Two tension springs help to hold up the head of an animatronic figure. They need an arm on the neck to pull on.

- Datum: the neck's pitch axis, x forward along the neck's beam, z square to it. The beam is 50 mm steel tube with its top at z = 25; its top is free along the middle from x = -25 to 130.
- The springs hook onto a 16 mm cross pin, 52 mm to each side, and pull back almost parallel to the body's line.
- The beam points 18° below that line with the head down and 2° above it with the head up.
- At the lowest pose each spring pulls 580 N, and together they must give about 160 N m. Their lever should stay nearly constant.
- The body's top tube ends 48.5 mm behind the axis, 130 to 170 mm above it, measured along the body.
- 30 a year.

From 160 N m and 1,160 N the lever must be about 138 mm, so the pin sits 140 mm above the axis. It leans 20 mm back on the beam. Seen from the body it then swings from 24 mm ahead of the axis to 25 mm behind it, and the lever stays between 138 and 141 mm.

The head's radius is 20 mm, which leaves 12 mm of steel round the 16.3 mm hole. With the neck raised it stops 3.6 mm short of the body's tube, so it cannot be larger by much.

The horn is one 12 mm plate of S355, laser cut and welded on edge to the beam. Its foot spreads to 70 mm, of which 64 mm lie flat on the beam between the rounded corners; the springs' 140 N m there gives 140,000 / 8,190 = 17 MPa. The thickness gives the pin a 12 mm seat and resists the twist if one spring breaks: 30 N m, about 20 MPa.

The part in FreeCAD (millimetres):

```python
"""Neck horn, drawn lying flat from the pitch axis: y is the brief's z, and the thickness, z = 0 to 12 here, lies across the beam with its middle over the beam's."""

import math
import FreeCAD as App
import Part
from FreeCAD import Vector


def polar(radius, angle, centre=(0, 0)):
    return Vector(centre[0] + radius * math.cos(math.radians(angle)), centre[1] + radius * math.sin(math.radians(angle)), 0)


def heading(a, b):
    return math.degrees(math.atan2(b[1] - a[1], b[0] - a[0]))


THICK = 12


def belt(*circles):
    """The outline of a belt laid anticlockwise round circles (x, y, radius); a negative radius is a hollow corner."""
    runs = []
    for a, b in zip(circles, circles[1:] + circles[:1]):
        outward = heading(a, b) - math.degrees(math.acos((a[2] - b[2]) / math.dist(a[:2], b[:2])))
        runs.append((a, b, outward))
    edges = []
    for (a, b, outward), (_, _, following) in zip(runs, runs[1:] + runs[:1]):
        start, end = polar(a[2], outward, a), polar(b[2], outward, b)
        turn = (following - outward + 180) % 360 - 180
        edges.append(Part.LineSegment(start, end).toShape())
        edges.append(Part.Arc(end, polar(b[2], outward + turn / 2, b), polar(b[2], following, b)).toShape())
    return Part.Face(Part.Wire(edges))


NECK_TUBE = 50
NECK_SPRING_PIN_D = 16
NECK_HORN = (-20, 140)
outline = belt((-17, NECK_TUBE / 2 + 3, 3), (47, NECK_TUBE / 2 + 3, 3), (*NECK_HORN, 20))
thickness = THICK
holes = [(*NECK_HORN, NECK_SPRING_PIN_D + 0.3)]

part = outline.extrude(Vector(0, 0, thickness))
for x, y, d in holes:
    part = part.cut(Part.makeCylinder(d / 2, thickness + 2, Vector(x, y, -1)))

result = part
Part.show(result)
```
